Needed: 200 toothed pulleys a year for the hollow drive that rolls a robot's forearm, each turning a reducer's input sleeve at 4/5 of the speed of a 32-tooth motor pulley. The belt is a round-tooth type of 5 mm pitch, 10 mm wide, with teeth 3.1 mm wide and 1.94 mm deep, and the motor pulley's flanges already guide it. The sleeve is Ø42 outside and Ø29 inside, with six M3 threads on Ø35.5 in its end face, and the belt's middle runs 1.5 mm beyond that face; a cable tube of Ø26.6 passes through, and the sleeve takes up to 1.7 N m at 3,600 rpm.

The speed asks for 32 × 5/4 = 40 teeth, a pitch diameter of 63.7 mm. Pulleys from stock have a hub for a solid shaft. This one must sit over a Ø42 sleeve and leave its middle open, so I make it.

The belt pulls with only 1.7 / 0.032 = 53 N, so aluminium 6061 is strong enough. The blank is turned to 62.5 mm and 12 mm wide, which leaves 1 mm beside the belt on each edge. Flanges aren't needed, since the other pulley guides the belt.

A Ø42 seat, 4.5 mm deep, centres it on the sleeve, and behind it 7.5 mm of metal take six M3 screws. The Ø29 bore clears the cable tube by 1.2 mm. Under the grooves an 8 mm ring remains round the seat.

The grooves are milled with the blank bolted down by its own six holes. Each is a round-bottomed slot 3.2 mm wide and 2.16 mm deep, a little more than the belt's tooth. Sharp edges at the rim would cut into the roots of the belt's teeth, so the same form cutter rounds them to 0.4 mm; that leaves 0.9 mm of flat rim between grooves.

CAD program (build123d, mm):

```python
"""J4 pulley. Its axis is z; the sleeve comes in from +z, and its end face lies at z = -33.5."""

import math
from collections import namedtuple
from build123d import *

LEAD = 0.5  # lead-in chamfer of seats, spigots and shaft ends
DRILL_POINT = 140
PITCH = {3: 0.5, 4: 0.7, 5: 0.8, 6: 1, 8: 1.25, 10: 1.5, 12: 1.75, 36: 1.5}
CORE = {3: 2.5, 4: 3.3, 5: 4.2, 6: 5, 8: 6.8, 10: 8.5, 36: 34.5}
CLEAR = {3: 3.4, 4: 4.5, 5: 5.5, 6: 6.6, 8: 9, 10: 11, 12: 14}
SINK = {3: 6.5, 4: 8, 5: 10, 6: 11, 8: 14, 10: 18, 12: 25}
J4_BORE = 29
J4_IN = 42
J4_IN_PCD = 35.5
J4_IN_END = -33.5
Belt = namedtuple("Belt", "pitch width back land tooth groove flange")
HTD5 = Belt(5, 10, 1.17, 0.57, ((0.58, 1.94), (1.07, 1.6), (1.43, 0.97), (1.55, 0)), (2.16, 3.25, 3.05), 1.5)
J4_TEETH = 40
J4_BELT_Z = -35
J4_PULLEY_W = 12


def sin(a):
    return math.sin(math.radians(a))


def cos(a):
    return math.cos(math.radians(a))


def polar(r, a):
    return r * cos(a), r * sin(a)


def pitch_r(belt, teeth):
    return belt.pitch * teeth / (2 * math.pi)


def ring(face, pcd, angles, start=0):
    angles = [start + 360 * k / angles for k in range(angles)] if isinstance(angles, int) else angles
    return [face * Pos(*polar(pcd / 2, a)) for a in angles]


def level(z):
    return Pos(0, 0, z)


FLIP = Rot(180, 0, 0)
Screws = namedtuple("Screws", "m length grip places")
PULLEY4_SCREWS = Screws(3, 12, 7.5, ring(level(J4_IN_END - 7.5) * FLIP, J4_IN_PCD, 6))
Holes = namedtuple("Holes", "kind places d depth through sink", defaults=(False, None))


def passing(screws, sink=0, frame=Pos(), wide=None):
    """Clearance holes for a set of screws."""
    return Holes("drilled", [frame * p for p in screws.places], CLEAR[screws.m], screws.grip, True, (wide or SINK[screws.m], sink) if sink else None)


def drilled_depth(h):
    """How deep the drill's full diameter goes in a blind hole."""
    return h.depth + {"tapped": 2 * PITCH.get(h.d, 1), "reamed": 1}.get(h.kind, 0)


def drill_size(h):
    return CORE[h.d] if h.kind == "tapped" else round(h.d - 0.2, 1) if h.kind == "reamed" else h.d


def revolved(points):
    with BuildPart() as solid:
        with BuildSketch(Plane.XZ):
            Polygon(*points, align=None)
        revolve(axis=Axis.Z)
    return solid.part


def cutter(h):
    """What one hole takes away."""
    r, core = h.d / 2, drill_size(h) / 2
    top = [(0, h.sink[1]), (h.sink[0] / 2, h.sink[1]), (h.sink[0] / 2, 0), (r, 0)] if h.sink else [(0, 0), (r + LEAD, 0), (r, -LEAD)] if h.kind == "bored" else [(0, 0), (r, 0)]
    if h.through or h.kind in ("bored", "milled"):
        return revolved([*top, (r, -h.depth), (0, -h.depth)])
    step = [(core, -h.depth), (core, -drilled_depth(h))] if core < r else []
    return revolved([*top, (r, -h.depth), *step, (0, -drilled_depth(h) - core / math.tan(math.radians(DRILL_POINT / 2)))])


def cut_holes(table):
    """Takes a table of holes out of the part that is being built."""
    for h in table.values():
        tool = cutter(h)
        add([p * tool for p in h.places], mode=Mode.SUBTRACT)


def contour(steps, inside=False):
    """The (radius, z) line of turned steps (diameter, from, to), with a lead-in at each outer corner."""
    out, points = -1 if inside else 1, []
    for k, (d, z0, z1) in enumerate(steps):
        r = d / 2
        first, last = (min(out * (d - steps[j][0]) / 2, LEAD) if j in range(len(steps)) else LEAD for j in (k - 1, k + 1))
        points += [(r - out * first, z0), (r, z0 + LEAD)] if first > 0 and d else [(r, z0)]
        points += [(r, z1 - LEAD), (r - out * last, z1)] if last > 0 and d else [(r, z1)]
    return [p for p, q in zip(points, [None, *points]) if not q or math.dist(p, q) > 1e-6]


def turned(outside, bore=None):
    return revolved(contour(outside) + contour(bore or [(0, outside[0][1], outside[-1][2])], True)[::-1])


def slot(a, b, r):
    with BuildSketch() as sketch:
        SlotCenterPoint(((a[0] + b[0]) / 2, (a[1] + b[1]) / 2), b, 2 * r)
    return sketch.sketch


def prism(sketch, z0, z1, frame=Pos()):
    return frame * level(z0) * Solid.extrude(sketch.face(), (0, 0, z1 - z0))


PULLEY4_Z = (J4_BELT_Z - J4_PULLEY_W / 2, J4_BELT_Z + J4_PULLEY_W / 2)
PULLEY4_STEPS = [(2 * (pitch_r(HTD5, J4_TEETH) - HTD5.land), *PULLEY4_Z)]
PULLEY4_BORE = [(J4_BORE, PULLEY4_Z[0], J4_IN_END), (J4_IN, J4_IN_END, PULLEY4_Z[1])]
PULLEY4_HOLES = {"screw holes": passing(PULLEY4_SCREWS)}
GROOVE_R = 1.6
GROOVE_EDGE = 0.4  # radius at the rim, where a sharp edge would cut into the roots of the belt's teeth
GROOVE_ROOT = PULLEY4_STEPS[0][0] / 2 - HTD5.groove[0] + GROOVE_R
SHOULDER = math.sqrt((PULLEY4_STEPS[0][0] / 2) ** 2 - (GROOVE_R + GROOVE_EDGE + 0.05) ** 2)  # the cutter's shoulders run out on the rim just beside the rounded edges


def groove_outline():
    """A round-bottomed slot, its edges at the rim rounded."""
    with BuildSketch() as sketch:
        add(slot((GROOVE_ROOT, 0), (GROOVE_ROOT + 4, 0), GROOVE_R))
        with Locations((SHOULDER + 3, 0)):
            Rectangle(6, 2 * (GROOVE_R + GROOVE_EDGE + 0.3))
        fillet(sketch.vertices().filter_by(lambda v: abs(v.X - SHOULDER) < 0.01 and abs(v.Y) < GROOVE_R + 0.01), GROOVE_EDGE)
    return sketch.sketch

with BuildPart() as pulley:
    add(turned(PULLEY4_STEPS, PULLEY4_BORE))
    groove = prism(groove_outline(), *PULLEY4_Z)
    with PolarLocations(0, J4_TEETH):
        add(groove, mode=Mode.SUBTRACT)
    cut_holes(PULLEY4_HOLES)

result = pulley.part
```
